- Carries a disc drive's spindle motor and gives two guide rods their inner seats. The rods must lie parallel to the motor's mounting shoulder.
- Datum: spindle axis, x along the rods. Sizes in mm.
- Motor: cup 7.42 in diameter, shoulder 10. Four pins at x -8, 2 apart, centred on y 0, are soldered from the side away from the disc.
- A circuit board is glued on the disc side.
- Rods: 2.97 in diameter, at y 25.2 and -23.8, starting at x -3.4, pressed on the disc side with about 5 N each. Their outer ends rest on adjusting screws in the chassis, at x 86.6.
- Chassis, on the other side: M2 threads at (0, 30.8), (2.8, -17), (-14.6, -10.4); pegs of 1.5 diameter at (-11.7, 25.2) and 2.0 at (0.2, -23.8).
- To be cleared: chassis tabs that pass the plate at x -4.9 to -4.0, for y 22.8 to 24.8 and -24.5 to -22.1, from x 3.6 outward, for y 20.4 to 37.4, and from x 6.9 outward, for y -30.3 to -19.0; a 0.9 spring wire that passes it at (3.2, 16.8) and (6.5, -16.5).
- The clamper loads the spindle with 2 N.
- Needed: 500,000 a year.

Motor shoulder and rods both bear on the disc side, so I make the part a flat plate. One face then sets the shoulder level with the rods' inner ends, and neither a bend nor the thickness comes into it. The screws at the outer ends set the rods parallel to it.

It is blanked from 1.21 mm galvanised steel. The motor's seat is punched small and reamed to 7.40 mm, which makes the 7.42 mm cup a 0.02 mm press fit; adhesive secures it.

A disc of 13 mm radius surrounds the motor, and arms reach out to the screws and rod seats. A 4 x 10 mm window opens over the pins for soldering.

The 2.0 mm peg enters a round 2.1 mm hole. The other enters a slot 1.6 mm wide that points at the first, so an error in the pegs' spacing can't bind. They are 50.4 mm apart, which keeps the turning play small. The screw holes, at 2.4 mm, leave location to the pegs.

CAD program (CadQuery, mm):

```python
"""Spindle plate. The face at z = 0 is the disc side."""

import math

import cadquery as cq

PEG_D = 2
LONG_PEG_D = 1.5
SPINDLE_SCREWS = [(0, 30.8), (2.8, -17), (-14.6, -10.4)]  # M2, into the chassis
SPINDLE_PEGS = [(-11.7, 25.2), (0.2, -23.8)]
PLATE_T = 1.21
PLATE_R = 13
CUP_SEAT = 7.4
STATOR_PIN_X = -8
STATOR_PITCH = 2


def outline(*corners):
    """A plate through the corners, rounded where they have a radius."""
    body = cq.Workplane("XY").polyline([c[:2] for c in corners]).close().extrude(PLATE_T)
    for x, y, radius in (c for c in corners if len(c) == 3):
        corner = cq.selectors.NearestToPointSelector((x, y, PLATE_T / 2))
        body = body.edges("|Z").edges(corner).fillet(radius)
    return body


plate = outline((2.4, 22, 1), (3.3, 24, 1), (3.3, 34.2, 1), (-3.2, 34.2, 1), (-3.2, 18.9, 0.6), (-8.9, 18.9, 0.6), (-8.9, 28.2, 1), (-14.6, 28.2, 1), (-14.6, 0, 3), (-17.6, -5, 2),
                (-17.6, -14, 1.5), (-3.2, -19, 1), (-3.2, -26.8, 1), (3.4, -26.8, 1), (3.4, -21.5, 1), (5.9, -20.2, 1), (5.9, -8), (2.4, 8))
plate = plate.union(cq.Workplane("XY").circle(PLATE_R).extrude(PLATE_T))

# the motor's pins are soldered through this window
window = (
    cq.Workplane("XY", origin=(STATOR_PIN_X, 0, 0))
    .rect(4, 5 * STATOR_PITCH)
    .extrude(PLATE_T)
    .edges("|Z")
    .fillet(1)
)

cup_seat = cq.Workplane("XY").circle(CUP_SEAT / 2).extrude(PLATE_T)
screw_holes = cq.Workplane("XY").pushPoints(SPINDLE_SCREWS).circle(1.2).extrude(PLATE_T)

# the slot points at the other peg
(x0, y0), (x1, y1) = SPINDLE_PEGS
peg_slot = (
    cq.Workplane("XY")
    .pushPoints([SPINDLE_PEGS[0]])
    .slot2D(2 * 0.3 + LONG_PEG_D + 0.1, LONG_PEG_D + 0.1, math.degrees(math.atan2(y1 - y0, x1 - x0)))
    .extrude(PLATE_T)
)
peg_hole = cq.Workplane("XY").pushPoints([SPINDLE_PEGS[1]]).circle(PEG_D / 2 + 0.05).extrude(PLATE_T)

result = plate.cut(cup_seat).cut(window).cut(screw_holes).cut(peg_slot).cut(peg_hole)
```
